- Job: lead disinfectant from a filling funnel on a robot's shoulder down into its tank.
- Datum: the top of the tank's roof, 4 mm of HDPE with a hole bored to suit. The full level is 21 mm below the datum; the pipe must end above it.
- The funnel is pushed on from above and rests on the pipe's end at 485 mm. Its socket is 20.5 mm wide and 10 deep, with an O-ring 20 x 2 that seals on a 20 mm pipe, from 3.6 to 6.4 mm below the end. The funnel's throat is 16 mm.
- At 456 to 464 mm the pipe passes a 26 mm hole in a frame plate.
- A seal above the funnel and a full bottle resting on it press down with up to 60 N together.
- Peroxide solution, 5 to 40 C.
- The joint with the roof mustn't leak. 300 a year.

Welding is the surest joint with an HDPE roof, so the pipe is HDPE as well, which also stands the peroxide.

The O-ring asks for 20 mm outside, and a wall of 2 mm makes the bore 16 mm, equal to the funnel's throat, so there is no ledge to hold liquid. The pipe is 493 mm long. Its foot ends 8 mm below the datum, 4 mm inside the roof and 13 above the full level.

A sawn edge would cut the O-ring. So the top is faced on the lathe with a lead-in, 0.7 mm deep over 2.5 mm of length. It ends above the ring's seat, which begins at 3.6 mm.

The 60 N from above is the main load. With its top free to sway, the pipe would buckle at π² x 900 x 4,640 / (4 x 485²) = 44 N. But the frame plate's hole catches it after 3 mm, and held there it stands about 2.05 x π² x 900 x 4,640 / 460² = 400 N.

The model, in OpenSCAD:

```openscad
// Filler pipe. z = 0 is its foot, 8 mm below the top of the tank's roof.
//
// FILLER holds the outside diameter, the wall, and the heights of foot and top above the floor under the robot.

$fn = 96;

FILLER = [20, 2, 412, 905];
TUBE_LEAD = [0.7, 2.5];

// With a lead-in at the top.
module tube(d, wall, foot, top) {
    r = d / 2;
    length = top - foot;
    deep = TUBE_LEAD[0];
    long = TUBE_LEAD[1];

    rotate_extrude()
        polygon([
            [r - wall, 0],
            [r, 0],
            [r, length - long],
            [r - deep, length],
            [r - wall, length]
        ]);
}

tube(FILLER[0], FILLER[1], FILLER[2], FILLER[3]);
```
